**Half of a V-shaped rake on a beach robot**

It turns stones and driftwood aside while sand runs through it.

- Datum: the V's nose. u runs outward along the wing, which is swept back 25°; w runs back from its front face.
- Two 20 mm square posts, 108 mm high, stand upright behind it at u = 26 and 382, w = 17.5, with M5 threads in both ends.
- Tie plates above and below join it to the opposite wing with M5 at u = 26 and 62, w = 17.5.
- An upright stay under the rake's crossbar, with M5 above and below, stands at u = 289, w = 21.
- A stone may push with 460 N anywhere, be it on the outer post or on the middle of a single tine.
- It must stop stones over 10 mm that meet its face.
- Four a year, two per robot, left and right. Constant scouring by salty sand.

Sand would strip paint from steel, so the wing is bare 304, 3 mm thick, laser-cut and bent into a channel. The outside height is 114 mm, which leaves exactly 108 mm for the posts.

The flanges are the real beam. With 460 N at the outer post, 93 mm beyond the stay, the moment is 43 N m. Two flanges 31 mm deep give 2 × 3 × 31² / 6 = 961 mm³, and about 820 mm³ at the stay's holes, so about 52 MPa even if the slotted face carries nothing.

That frees the face for 10 upright slots, 6 mm wide and 86 long, at 30 mm pitch. Sand runs through, and 10 mm stones do not. The face stops at u = 42 and 368, so the posts stand clear of the bends. Near the nose the flanges are mitred to meet the other wing.

The tines between the slots set that pitch. Each is 24 mm wide, 3 mm thick and 86 mm long, held at both ends; the strips at the face's ends are 25 mm wide. A stone's 460 N on the middle of one gives 460 × 86 / 8 = 4945 N mm on 24 × 3² / 6 = 36 mm³, so about 137 MPa, and 304 yields at about 205 MPa. A third of the way along it is worse: 460 × 86 × 4 / 27 = 5861 N mm at the nearer end, so about 163 MPa. With 25 slots at 12.5 mm pitch the tines would be 6.5 mm wide and see about 600 MPa; with 12 at 25 mm pitch they would be 19 mm wide and still reach about 206 MPa. The price is three fifths of the opening for sand that 25 slots would give.

Upper and lower flanges are alike, so turning the part over makes the other hand. Three more holes in each flange are left free.

The model, in CadQuery:

```python
"""Rake wing."""

import math
import cadquery as cq

CLEAR = {3: 3.4, 4: 4.5, 5: 5.5, 6: 6.6, 8: 9}
SHEET = 3
NOSE_X = -441
WING_ANGLE = 25
WING_H = 114
WING_FLANGE = 31
WING_T = 3
WING_FACE, WING_L, WING_POSTS, WING_POST_W = (42, 368), 396, (26, 382), 17.5
TINE_PITCH, TINE_GAP, TINE_L, TINE_GAPS = 30, 6, 86, 10  # leaves tines 24 wide, each of which bears a stone's 460 N
WING_HOLES, NOSE_BOLT = (120, 185, 240), 62
RAKE_BAR_X = -300
STAY_Y = 253


def span(pair):
    return pair[1] - pair[0]


def middle(pair):
    return (pair[0] + pair[1]) / 2


def bend_radius(t):
    return t + (t >= SHEET)


def bend_room(t):
    return bend_radius(t) + t


WING_SIN, WING_COS = math.sin(math.radians(WING_ANGLE)), math.cos(math.radians(WING_ANGLE))
WING_BAR_HOLE = ((RAKE_BAR_X - NOSE_X) * WING_SIN + STAY_Y * WING_COS, (RAKE_BAR_X - NOSE_X) * WING_COS - STAY_Y * WING_SIN)


def wing():
    """A channel with a face of tines; x runs out from the nose. Alike above and below, it serves both sides."""
    inside, bend = bend_radius(WING_T), bend_room(WING_T)
    half = WING_H / 2 - bend
    diagonal = math.sqrt(0.5)

    # half of the face, with its bend
    face = (
        cq.Workplane("YZ", origin=(WING_FACE[0], 0, 0))
        .moveTo(0, 0)
        .lineTo(half, 0)
        .threePointArc((half + bend * diagonal, bend - bend * diagonal), (half + bend, bend))
        .lineTo(half + inside, bend)
        .threePointArc((half + inside * diagonal, bend - inside * diagonal), (half, WING_T))
        .lineTo(0, WING_T)
        .close()
        .extrude(span(WING_FACE))
    )

    # flange
    mitre = [((w * WING_SIN + 0.5) / WING_COS, w) for w in (WING_FLANGE, bend)]
    outline = [(WING_L, bend), (WING_L, WING_FLANGE), *mitre]
    holes = [(u, WING_POST_W) for u in (*WING_POSTS, NOSE_BOLT, *WING_HOLES)] + [WING_BAR_HOLE]
    side = cq.Workplane("XZ", origin=(0, WING_H / 2, 0))
    flange = (
        side.polyline(outline).close().extrude(WING_T)
        .edges("|Y").fillet(2)
        .cut(side.pushPoints(holes).circle(CLEAR[5] / 2).extrude(WING_T))
    )

    gaps = (
        cq.Workplane("XY", origin=(middle(WING_FACE), 0, 0))
        .rarray(TINE_PITCH, 1, TINE_GAPS, 1)
        .slot2D(TINE_L, TINE_GAP, 90)
        .extrude(WING_T)
    )
    return face.union(flange).mirror("XZ", union=True).cut(gaps).clean()


result = wing()
```
